We need the rim of a round chair seat, 3,000 a year, for heated rooms; take the centre of its underside as datum and angles from the front. Two front legs enter from below at radius 162, ±45°, with upright tenons 24.9 across and 25.5 long, each backed on the inside by a block screwed on 13 mm up and 36 mm either side of the tenon; two 32 mm back posts pass the outside at ±142°, their axes at radius 192.6 and nearly upright, each drawn in by a radial M6 bolt 14 mm up with an 18 mm washer inside, and two 19 mm braces are screwed on at 90° and 97° each side, centred at radius 191 and 19 mm up. The rim carries a flush 6 mm panel of 325.4 mm diameter under 1,300 N, up to 650 N going to each front leg, and our bender takes only even bar at five times its depth or more.

A beech bar is steam bent into a hoop, its ends glued, and only then routed true, so the bend's errors are cut away. At a mean radius of 169.5 mm the bender allows 33.9 mm of bar; the finished ring is 31 wide, 32 high and 370 across.

The ends lap in a scarf over 90° at the rear, rising 35 mm in 266, clear of the leg sockets. A rebate 6 deep leaves a 9 mm ledge for the panel.

The sockets are 25 across and 27 deep. They open through the ledge, so air and glue escape under the panel, and 10.5 mm of wood stays outside them. On the inside they break through, where the blocks close them.

Each post gets a hollow 8.4 mm deep, which stops it sliding round the rim, and a flat inside for the washer. About 21.6 mm of wood remains between the two. The washer's pocket is 40 mm wide, which leaves 20 mm of flat between its rounded corners; a pocket of 34 would leave only 14, and the 18 mm washer would ride about 0.2 mm up on them. The top outer edge is rounded to 6 mm for the sitter's thighs.

CAD program (FreeCAD, mm):

```python
"""Seat ring."""

import math

import FreeCAD as App
import Part
from FreeCAD import Vector

SEAT_Z = 460
RING_R, RING_W, RING_H = 185, 31, 32
RING_TOP_ROUND, RING_EDGE_ROUND = 6, 2
SCARF_ANGLE, SCARF_RISE = 90, 35  # the hoop's ends lap at the rear in a scarf of 1 in 7.6, glued before the ring is routed
PANEL_R = 163
PANEL_T = 6
WASHER_FLAT_R, WASHER_FLAT_W, WASHER_FLAT_CORNER = 155, 40, 10  # the 18 mm washer lies between the corners
GLUE = 0.1  # play in the scarf and in the posts' hollows
POST_FOOT, POST_KNEE, POST_TOP = Vector(-188, 135, 0), Vector(42, -25, 395), Vector(5, 31, 863)
POST_D = 32
POST_BEND = 1000
LEG_CIRCLE, LEG_ANGLE = 162, 45
LEG_SOCKET_D, LEG_SOCKET_DEPTH, LEG_SOCKET_CHAMFER = 25, 27, 0.5  # it opens under the panel, which lets air and glue out
BLOCK_T = 26
BLOCK_SCREW_Y = 36
BRACE_D = 19
BRACE_SINK = 3.5  # it is hollowed this deep to lie on post and rim
BRACE_RIM_Z = 447
BRACE_SCREW_ANGLES = (97, 90)
BRACE_SCREW_LENGTH, BRACE_SCREW_PILOT_D = 40, 3.5
BLOCK_SCREW_LENGTH, BLOCK_SCREW_PILOT_D = 40, 2.8  # countersunk
PILOT_EXTRA, DRILL_POINT = 1, 118
SPOT_DEPTH = 1.5
BOLT_Z = 442
BOLT_HOLE_D = 6.6
X, Y, Z = Vector(1, 0, 0), Vector(0, 1, 0), Vector(0, 0, 1)

RING_Z, RING_INNER_R = SEAT_Z - RING_H, RING_R - RING_W


def radial(angle):
    return Vector(math.cos(math.radians(angle)), math.sin(math.radians(angle)), 0)


def level(v):
    """The horizontal direction of v."""
    return Vector(v.x, v.y, 0).normalize()


def square_to(v, axis):
    return (v - axis * v.dot(axis)).normalize()


def drilled(mouth, out, d, depth):
    """What a twist drill takes away, with its point. The mouth is a point of the chair; out is level and points out of the wood."""
    point = d / 2 / math.tan(math.radians(DRILL_POINT / 2))
    mouth = mouth - Z * RING_Z
    inward = out * -1
    shank = Part.makeCylinder(d / 2, depth + d, mouth + out * d, inward)
    return shank.fuse(Part.makeCone(d / 2, 0, point, mouth + inward * depth, inward))


def pilot(head, out, through, length, d):
    """The pilot hole under a screw that first passes through so much wood. It is drilled at assembly, through the fitted piece."""
    return drilled(head - out * through, out, d, length - through + PILOT_EXTRA)


def post_at(z):
    """The middle of the left post at a height in its bend, from its foot, and its direction there."""
    way_in, way_out = Vector(POST_KNEE).normalize(), (POST_TOP - POST_KNEE).normalize()
    inward = square_to(way_out, way_in)
    start = POST_KNEE - way_in * (POST_BEND * math.tan(way_in.getAngle(way_out) / 2))
    rise = (z - start.z) / POST_BEND - inward.z
    turn = math.atan2(inward.z, way_in.z) + math.asin(rise / math.hypot(way_in.z, inward.z))
    point = start + way_in * (POST_BEND * math.sin(turn)) + inward * (POST_BEND * (1 - math.cos(turn)))
    return point, way_in * math.cos(turn) + inward * math.sin(turn)


POST_AT_BOLT, POST_LEAN = post_at(BOLT_Z)
POST_SEAT = POST_FOOT + POST_AT_BOLT
BOLT_OUT = level(POST_SEAT)
HOLLOW_R = POST_D / 2 + GLUE

BRACE_RIM_R = RING_R + BRACE_D / 2 - BRACE_SINK
BRACE_SCREWS = [
    radial(angle) * BRACE_RIM_R + Z * BRACE_RIM_Z + Y * (BRACE_D / 2 - SPOT_DEPTH)
    for angle in BRACE_SCREW_ANGLES
]
BRACE_GRIP = BRACE_D - SPOT_DEPTH - BRACE_SINK
LEG_SOCKET = radial(LEG_ANGLE) * LEG_CIRCLE
BLOCK_Z, BLOCK_FACE_R = RING_Z + (RING_H - PANEL_T) / 2, RING_INNER_R - BLOCK_T
BLOCK_SCREWS = [
    radial(LEG_ANGLE) * BLOCK_FACE_R + radial(LEG_ANGLE + 90) * y + Z * BLOCK_Z
    for y in (-BLOCK_SCREW_Y, BLOCK_SCREW_Y)
]
BLOCK_GRIP = math.sqrt(RING_INNER_R**2 - BLOCK_SCREW_Y**2) - BLOCK_FACE_R


def scarf():
    """The glue line between the hoop's ends, which winds up through the ring."""
    middle_r = RING_R - RING_W / 2
    ramp = Part.Wire(Part.makeHelix(SCARF_RISE * 360 / SCARF_ANGLE, SCARF_RISE, middle_r))
    section = Part.makePolygon([
        Vector(middle_r - RING_W, 0, -GLUE / 2),
        Vector(middle_r + RING_W, 0, -GLUE / 2),
        Vector(middle_r + RING_W, 0, GLUE / 2),
        Vector(middle_r - RING_W, 0, GLUE / 2),
        Vector(middle_r - RING_W, 0, -GLUE / 2),
    ])
    glue_line = ramp.makePipeShell([section], True, True)
    glue_line = glue_line.rotated(Vector(0, 0, 0), Z, 180 - SCARF_ANGLE / 2)
    return glue_line.translated(Vector(0, 0, (RING_H - SCARF_RISE) / 2))


def round_edges(shape, r, z):
    """The circular edges of a radius at a height."""
    return [
        e for e in shape.Edges
        if isinstance(e.Curve, Part.Circle)
        and abs(e.Curve.Radius - r) < 1e-4
        and abs(e.Curve.Center.z - z) < 1e-4
    ]


# The ring, with the ledge for the panel
ring = Part.makeCylinder(RING_R, RING_H)
ring = ring.cut(Part.makeCylinder(RING_INNER_R, RING_H))
ring = ring.cut(Part.makeCylinder(PANEL_R, PANEL_T, Vector(0, 0, RING_H - PANEL_T)))
ring = ring.makeFillet(RING_TOP_ROUND, round_edges(ring, RING_R, RING_H))
ring = ring.makeFillet(RING_EDGE_ROUND, round_edges(ring, PANEL_R, RING_H) + round_edges(ring, RING_R, 0))

leg_socket = Part.makeCone(
    LEG_SOCKET_D / 2 + LEG_SOCKET_CHAMFER, LEG_SOCKET_D / 2, LEG_SOCKET_CHAMFER, LEG_SOCKET
).fuse(
    Part.makeCylinder(
        LEG_SOCKET_D / 2, LEG_SOCKET_DEPTH - LEG_SOCKET_CHAMFER, LEG_SOCKET + Z * LEG_SOCKET_CHAMFER
    )
)

# The post's bed in the rim, along the post; the hollow opens to the rear
hollow_foot = POST_SEAT + BOLT_OUT * GLUE - Z * RING_Z - POST_LEAN * RING_H
hollow_rear = square_to(X * -1, POST_LEAN) * HOLLOW_R
hollow_side = POST_LEAN.cross(hollow_rear)
hollow_bed = Part.Arc(
    hollow_foot + hollow_side, hollow_foot - hollow_rear, hollow_foot - hollow_side
).toShape()
hollow_mouth = Part.makePolygon([
    hollow_foot - hollow_side,
    hollow_foot - hollow_side + hollow_rear * 3,
    hollow_foot + hollow_side + hollow_rear * 3,
    hollow_foot + hollow_side,
])
ring_hollow = Part.Face(Part.Wire([hollow_bed, *hollow_mouth.Edges])).extrude(POST_LEAN * (2 * RING_H))

flat_outer = BOLT_OUT * WASHER_FLAT_R
flat_inner = BOLT_OUT * (WASHER_FLAT_R - WASHER_FLAT_W)
flat_side = Z.cross(BOLT_OUT) * (WASHER_FLAT_W / 2)
washer_flat = Part.Face(Part.makePolygon([
    flat_inner - flat_side,
    flat_outer - flat_side,
    flat_outer + flat_side,
    flat_inner + flat_side,
    flat_inner - flat_side,
])).extrude(Z * RING_H)
washer_flat = washer_flat.makeFillet(
    WASHER_FLAT_CORNER, [e for e in washer_flat.Edges if e.BoundBox.ZLength > RING_H / 2]
)

bolt_hole = drilled(BOLT_OUT * WASHER_FLAT_R + Z * BOLT_Z, BOLT_OUT * -1, BOLT_HOLE_D, RING_W)
brace_pilots = [pilot(head, Y, BRACE_GRIP, BRACE_SCREW_LENGTH, BRACE_SCREW_PILOT_D) for head in BRACE_SCREWS]
block_pilots = [
    pilot(head, radial(LEG_ANGLE) * -1, BLOCK_GRIP, BLOCK_SCREW_LENGTH, BLOCK_SCREW_PILOT_D)
    for head in BLOCK_SCREWS
]

# Left and right
for cutter in (leg_socket, ring_hollow, washer_flat, bolt_hole, *brace_pilots, *block_pilots):
    ring = ring.cut(cutter).cut(cutter.mirror(Vector(0, 0, 0), Y))

result = ring.cut(scarf()).removeSplitter()
Part.show(result)
```
